A motor stands 120 mm beside the hollow roll joint of a robot's forearm. This gear passes the drive from its pinion to the joint's wheel. All three centres lie in one line, with yours in the middle.

The pinion has 36 teeth of module 1, 51 mm away; the wheel has 72, 69 mm away. Both are hardened, with teeth from x = 80 to 87. Your gear turns on a fixed pin, on two ball bearings 10 x 22 x 6 whose outer rings turn with it. They fill x = 76 to 82 and 86 to 92, with a spacer between their inner rings. The housing's wall is at x = 94 and its cover at 72.

The pinion turns at up to 4,100 rpm and presses with 212 N at the motor's peak, in both directions. The gears run in grease. Please plan for 400 a year.

The centre distances settle the teeth: 2 × 51 − 36 = 66, which also suits the wheel at 69 mm. An idler's teeth are bent both ways in each turn, and these run at 7.7 m/s against hardened mates. I therefore use 16MnCr5 with case-hardened teeth. Over the 7 mm face, 212 N gives about 70 MPa at the root, which is low.

The forces from pinion and wheel add up on the bearings, 424 N in all. The one nearer the teeth takes 424 × 5.5 / 10 = 233 N. The hub runs from x = 76 to 92, so both bearings sit fully inside it, and 2 mm remain to the wall.

The bore goes straight through without a shoulder. It can be ground in one pass after hardening, 0.012 mm under 22 mm, so that the turning rings are pressed in. The hub is 30 mm across, far below the teeth's root, and the hob runs out freely on both sides.

The part in CadQuery (millimetres):

```python
"""Idler gear of the roll joint (R). It turns about z, which is the brief's x, with the same values."""

import math
import cadquery as cq

LEAD_IN, BACKLASH = 0.5, 0.04  # off each gear's teeth
SNUG = 0.012
ELBOW_X = (72, 150)
R_MODULE = 1
R_TEETH = (36, 66, 72)
R_GEAR_X = (80, 87)
INPUT_BEARING = (10, 22, 6)
INPUT_BEARING_GAP = 4


def involute(module, teeth, backlash, tip):
    """One flank of a 20 degree tooth as (radius, half angle), from the root to the tip."""
    pitch, alpha = module * teeth / 2, math.radians(20)
    base, root = pitch * math.cos(alpha), pitch - 1.25 * module
    half = (math.pi * module / 2 - backlash) / (2 * pitch) + math.tan(alpha) - alpha
    return [(r, half - math.tan(a := math.acos(base / r)) + a) for r in (root, root + 0.4 * (tip - root), tip)]


def polar(r, angle):
    return r * math.cos(angle), r * math.sin(angle)


def teeth_outline(plane, module, teeth):
    """A spur gear's outline, with a tooth on +x."""
    flank = involute(module, teeth, BACKLASH, module * (teeth / 2 + 1))
    root, half = flank[0]
    gear = plane.moveTo(*polar(root, half - math.tau / teeth))
    for k in range(teeth):
        mid = math.tau * k / teeth
        up, down = ([polar(r, mid + way * a) for r, a in flank] for way in (-1, 1))
        gear = (
            gear.lineTo(*up[0])
            .threePointArc(up[1], up[2])
            .lineTo(*down[2])
            .threePointArc(down[1], down[0])
        )
    return gear.close()


ROOT_BREAK = 0.8
INPUT_SPAN = 2 * INPUT_BEARING[2] + INPUT_BEARING_GAP
IDLER_X, IDLER_BORE_R, IDLER_HUB_R = ELBOW_X[0] + INPUT_BEARING_GAP, (INPUT_BEARING[1] - SNUG) / 2, 15
IDLER_END = IDLER_X + INPUT_SPAN

hub = (
    cq.Workplane("XZ")
    .polyline([
        (0, IDLER_X),
        (IDLER_HUB_R - LEAD_IN, IDLER_X),
        (IDLER_HUB_R, IDLER_X + LEAD_IN),
        (IDLER_HUB_R, R_GEAR_X[0] - ROOT_BREAK),
        (IDLER_HUB_R + ROOT_BREAK, R_GEAR_X[0]),
        (IDLER_HUB_R + ROOT_BREAK, R_GEAR_X[1]),
        (IDLER_HUB_R, R_GEAR_X[1] + ROOT_BREAK),
        (IDLER_HUB_R, IDLER_END - LEAD_IN),
        (IDLER_HUB_R - LEAD_IN, IDLER_END),
        (0, IDLER_END),
    ])
    .close()
    .revolve(360, (0, 0, 0), (0, 1, 0))
)

result = (
    teeth_outline(cq.Workplane("XY", origin=(0, 0, R_GEAR_X[0])), R_MODULE, R_TEETH[1])
    .extrude(R_GEAR_X[1] - R_GEAR_X[0])
    .union(hub)
    .faces(">Z").workplane(origin=(0, 0, IDLER_END))
    .hole(2 * IDLER_BORE_R)
    .faces("<Z or >Z").edges(cq.selectors.RadiusNthSelector(0))
    .chamfer(0.3)
)
```
